A wheel motor's fixed axle lies in a round saddle, open at the top, and has to be held there against 16 N·m of motor torque, in either direction. The axle is 16 mm across, with a flat 9.2 mm wide, 6.5 mm above its centre and 40 mm long. Seen from the middle of that flat, the saddle's top face lies 0.5 mm lower, is 43 mm wide between two walls and 40 mm long along the axle, and has four M6 threads at ±13.5 mm across and ±11 mm along. The place is dry and indoors, and the yearly need is 400.

Pressing on the flat holds the axle down and keeps it from turning. To tip the flat, 16 N·m must lift the cap at an edge 4.6 mm from the middle, which takes 3.5 kN. Four M6 screws at 5 kN each press with 20 kN.

A plain block does this: 40 × 40 × 10 mm, sawn from 6061 flat bar and drilled in a jig. It covers the flat's full length and leaves 1.5 mm to each wall. Its underside is flat, so it rests on the axle alone and the 0.5 mm gap to the saddle stays open; all the screws' force then reaches the axle.

The thickness follows from bending. Two screws a side, 13.5 mm out, bend the middle with about 112 N·m; on 667 mm³ that is 168 MPa, against a yield near 275. In 6 mm it would be 467. The screws must therefore be tightened to a set torque, about 6 N·m. The holes are 6.6 mm.

The part in FreeCAD (millimetres):

```python
"""Axle cap. Bears on the axle's flat, clear of the saddle, so that its screws clamp the axle."""

import FreeCAD as App
import Part
from FreeCAD import Vector

CLEAR = {3: 3.4, 4: 4.5, 5: 5.5, 6: 6.6}
SLIDER_WIDTH = 40
CAP_LENGTH = 40
CAP_T = 10
CAP_SCREWS = [(a * 13.5, b * 11) for a in (1, -1) for b in (1, -1)]


def holes(spots, d, depth):
    """Round cutters at spots, from z = 0 up."""
    return [Part.makeCylinder(d / 2, depth, Vector(x, y, 0)) for x, y in spots]


cap = Part.makeBox(CAP_LENGTH, SLIDER_WIDTH, CAP_T, Vector(-CAP_LENGTH / 2, -SLIDER_WIDTH / 2, 0))
cap = cap.cut(holes(CAP_SCREWS, CLEAR[6], CAP_T))

result = cap
Part.show(result)
```
